Two coils of different phases share each slot of a 460 V motor stator. We need a piece that keeps them apart and also closes the two gaps left in the slot's lining. Twelve slots a motor make 144,000 a year.

Work from the slot's middle plane, with radii from the motor axis. The liners are 0.5 mm thick, and their legs stop 0.1 mm short of that plane on both sides. On that plane their inner faces lie at radius 29.7 toward the rotor and 45.0 toward the yoke; to either side both slope toward the axis at 15°. Behind the inner legs, the steel begins 1.5 mm from the plane, at the slot's mouth. Behind the outer legs it reaches right up to the plane.

Wire must keep about 3 mm of creepage to steel. The stack is 100 mm long, and the coils' end turns round off beyond it. The piece is laid in as the stator is rolled shut. The winding may reach 140 °C.

An I-shaped section does all three jobs: its web parts the coils, and its two flanges cover the gaps. The section is constant, so it is extruded in PPSU, which stands 140 °C, and cut to length.

Web and flanges are 0.5 mm thick, since every tenth of a millimetre comes out of the copper's room.

The flanges differ because the steel does. At the mouth, a lap of 1.4 mm to each side is enough: the path runs under the flange, over the liner's edge and back along the liner to steel 1.5 mm from the middle. At the yoke the steel waits right behind the liner's edge, so that flange laps 2.7 mm. Both paths come to about 3 mm.

The barrier is 112 mm long, 6 mm past the stack at each end. By there the coils' corners have rounded away to about 2 mm apart.

The model, in FreeCAD:

```python
"""Phase barrier. Laid between two coils as the stack is rolled shut."""

import math

import FreeCAD as App
import Part
from FreeCAD import Vector

TEETH = 12
SHOE_R = 28.2
YOKE_R = 44
LINER_T = 0.5
LINER_PLAY = 0.02
BARRIER_T, BARRIER_L, BARRIER_R = 0.5, 112, 0.2
MOUTH_LAP, JOINT_LAP = 1.4, 2.7  # the barrier's flanges lap so far over the liners, which keeps 3 of creepage to the iron
TOOTH_STEP = 360 / TEETH


def polar(radius, angle):
    return radius * math.cos(math.radians(angle)), radius * math.sin(math.radians(angle))


def lean(length, angle):
    return length * math.tan(math.radians(angle))


def turned(point, angle):
    """A corner (x, y), turned about the origin."""
    c, s = polar(1, angle)
    return point[0] * c - point[1] * s, point[0] * s + point[1] * c


def outline(corners, z):
    """A closed face through corners (x, y), at height z."""
    points = [Vector(x, y, z) for x, y in corners]
    return Part.Face(Part.makePolygon([*points, points[0]]))


LINED = LINER_PLAY + LINER_T


def slot_side(u, off):
    """How far from a tooth's middle, at u from the axis, a line lies that keeps off from the middle of the slot."""
    return lean(u, TOOTH_STEP / 2) - off / polar(1, TOOTH_STEP / 2)[0]


def barrier_section():
    """A web between the two coils of a slot, with one flange that closes the slot's mouth and one that covers the yoke's joint."""
    flanges = []
    for face, way, lap in ((SHOE_R + LINED + LINER_PLAY, 1, MOUTH_LAP), (YOKE_R - LINED - LINER_PLAY, -1, JOINT_LAP)):
        back, tip = face + way * BARRIER_T, slot_side(face, 0) - lap
        flanges += [(face, slot_side(face, 0)), (face, tip), (back, tip), (back, slot_side(back, BARRIER_T / 2))][::way]
    side = [turned(corner, -TOOTH_STEP / 2) for corner in flanges]
    return outline([*side, *((x, -y) for x, y in reversed(side[1:-1]))], -BARRIER_L / 2)


barrier = barrier_section().extrude(Vector(0, 0, BARRIER_L))

# every long edge is rounded, except the two in the middle of the slot
long_edges = [e for e in barrier.Edges if e.Length > BARRIER_L - 0.01 and abs(e.CenterOfMass.y) > 0.01]
barrier = barrier.makeFillet(BARRIER_R, long_edges)

result = barrier
Part.show(result)
```
